We need the front and rear top members of an open equipment frame, 508 mm wide over its outer faces. Each meets two side rails at the corners. These are 50.8 x 50.8 x 6.35 angle in 6061, with one leg flat on top and the other hanging at the outside. Corner legs of the same angle stand below, their tops 50.8 under the frame's top face.

Two flat bars, each 50.8 wide, rest on the member and carry vacuum pumps. Measured from the member's middle and its outer face, their M6 screws stand at ±69 along and 37 in. Each bar end presses down with about 200 N at most. The nuts go on from below, so the space under the screws must stay open towards the inside. Indoor use; 40 a year.

The corners have to close flush with the side rails, so I use the same 50.8 x 6.35 angle in 6061-T6, which also welds to them without a change of alloy. It is sawn to 508 mm and mitred at 45°, so that the flat legs meet corner to corner on top.

Two 6.6 mm holes clear the M6 screws at ±69, 37 from the heel. The angle is open inwards, which leaves room for nuts.

The flat leg works as a short cantilever. At worst the bar bears on its inner edge, 44.5 mm from the hanging leg, so 200 N makes 8,900 N mm. Over the bar's 50.8 mm width that is about 26 MPa. Along the rail, the two loads bend the whole angle to only about 9 MPa. Both are low enough for metal softened by welding.

CAD program (build123d, mm):

```python
"""Top cross rail, drawn upside down: the flat leg's top face lies on z = 0, and the hanging leg rises from it with its outer face on y = 0."""

from build123d import *

FRAME_W = 508
FRAME_D = 530
ANGLE, ANGLE_T = 50.8, 6.35
BAR_X = 69
BAR_SCREW_Y = 228


def outline(points, plane=Plane.XY):
    with BuildSketch(plane) as sketch:
        Polygon(*points, align=None)
    return sketch.sketch


def rounds(d, start, end, at=((0, 0),), plane=Plane.XY, mode=Mode.ADD):
    """Round bosses along the plane's normal."""
    with BuildSketch(plane.offset(start)) as sketch:
        with Locations(*at):
            Circle(d / 2)
    extrude(sketch.sketch, end - start, dir=plane.z_dir, mode=mode)


def holes(d, start, end, at=((0, 0),), plane=Plane.XY):
    rounds(d, start, end, at, plane, Mode.SUBTRACT)


ANGLE_SECTION = [(0, 0), (ANGLE, 0), (ANGLE, ANGLE_T), (ANGLE_T, ANGLE_T), (ANGLE_T, ANGLE), (0, ANGLE)]
length = FRAME_W
hole = 6.6
at = [(s * BAR_X, FRAME_D / 2 - BAR_SCREW_Y) for s in (-1, 1)]

with BuildPart() as part:
    extrude(outline(ANGLE_SECTION, Plane.YZ), length / 2, both=True)
    extrude(outline([(-length / 2, 0), (length / 2, 0), (length / 2 - ANGLE, ANGLE), (ANGLE - length / 2, ANGLE)]), ANGLE, mode=Mode.INTERSECT)
    if hole:
        holes(hole, 0, ANGLE_T, at)

result = part.part
```
